A microscope's focus spindle lies in two open half seats at the back of its pillar. This part closes them and gives the drive its drag. Datum: the pillar's axis at spindle height.

- Pillar: 24 mm outside diameter.
- Spindle: crosswise, 11 mm behind the axis, journals 3.95 mm. Its pinion is 8.3 mm across and 7 mm wide over its shoulders.
- Two M3 screws, 12 mm under the head, enter the pillar 9.5 mm above and below the spindle. Their tips must stay at least 8.5 mm from the axis, clear of the moving post.
- A coil spring under each screw head, 4.8 mm across, gives 35 N at 6.25 mm length.
- Drag on the spindle: at least 15 N mm, at most 70.
- The teeth push the spindle back with up to 52 N, and must not jump.
- Knob hubs begin 13.5 mm either side.

The quantity is 1,500 a year.

The block has to ride on the spindle and not on the pillar, or the springs would press on the wrong face. Its hollow front therefore follows the pillar's 12 mm radius but stands 0.4 mm off it.

Two half seats, open to the front, press on the journals. They rub there and in the pillar: 2 x 70 N x 1.98 mm x 0.12 to 0.2 = 33 to 55 N mm. Brass runs well on a greased steel journal, so the block is milled from C360 bar and painted, with the seats kept bare.

It is 16 mm wide, clear of the hubs, and 28 mm high to take both screws. A 7.2 x 11 mm pocket with round corners houses the pinion, 0.85 mm clear behind it. Each spring sits in a 5 mm counterbore 6 mm deep. At the spring's working length the screw head stands 0.25 mm off the block, so the block can lift only that far, too little for the teeth to jump. The tips then end 8.75 mm from the axis.

CAD program (CadQuery, mm):

```python
"""Bearing block. Its origin lies on the pillar's axis, level with the spindle."""

import cadquery as cq

CLEAR = {2.5: 2.9, 3: 3.4, 6: 6.6}
PLAY = 0.05  # running fits, off the shaft
PILLAR_D = 24
SPINDLE_Y = 11
WINDOW_W = 7.2
WINDOW_H = 11
WINDOW_R = 2
SPINDLE_D = 4
BLOCK_W, BLOCK_H, BLOCK_FRONT, BLOCK_BACK = 16, 28, 10, 20.5
BLOCK_POCKET, BLOCK_M, BLOCK_SCREW_Z = 16, 3, 9.5
BLOCK_GAP = 0.4
DRAG_SEAT_D, DRAG_SEAT_DEEP = 5, 6
JOURNAL_D = SPINDLE_D - PLAY


def spindle_seat(way):
    """The half bearing across pillar or block, open toward the other one; the journal lies on its floor."""
    return (
        cq.Workplane("YZ")
        .center(SPINDLE_Y + way * (SPINDLE_D - JOURNAL_D / 2), 0)
        .slot2D(2 * SPINDLE_D, SPINDLE_D)
        .extrude(PILLAR_D / 2, both=True)
    )


pillar = cq.Workplane("XY", origin=(0, BLOCK_GAP, 0)).cylinder(BLOCK_H, PILLAR_D / 2)

window = (
    cq.Workplane("XZ")
    .rect(WINDOW_W, WINDOW_H)
    .extrude(-BLOCK_POCKET)
    .edges("|Y")
    .fillet(WINDOW_R)
)

block = (
    cq.Workplane("XY", origin=(0, BLOCK_FRONT, 0))
    .box(BLOCK_W, BLOCK_BACK - BLOCK_FRONT, BLOCK_H, centered=(True, False, True))
    .cut(pillar)
    .cut(spindle_seat(-1))
    .cut(window)
    .faces(">Y")
    .workplane(origin=(0, 0, 0))
    .pushPoints([(0, -BLOCK_SCREW_Z), (0, BLOCK_SCREW_Z)])
    .cboreHole(CLEAR[BLOCK_M], DRAG_SEAT_D, DRAG_SEAT_DEEP)
)

result = block
```
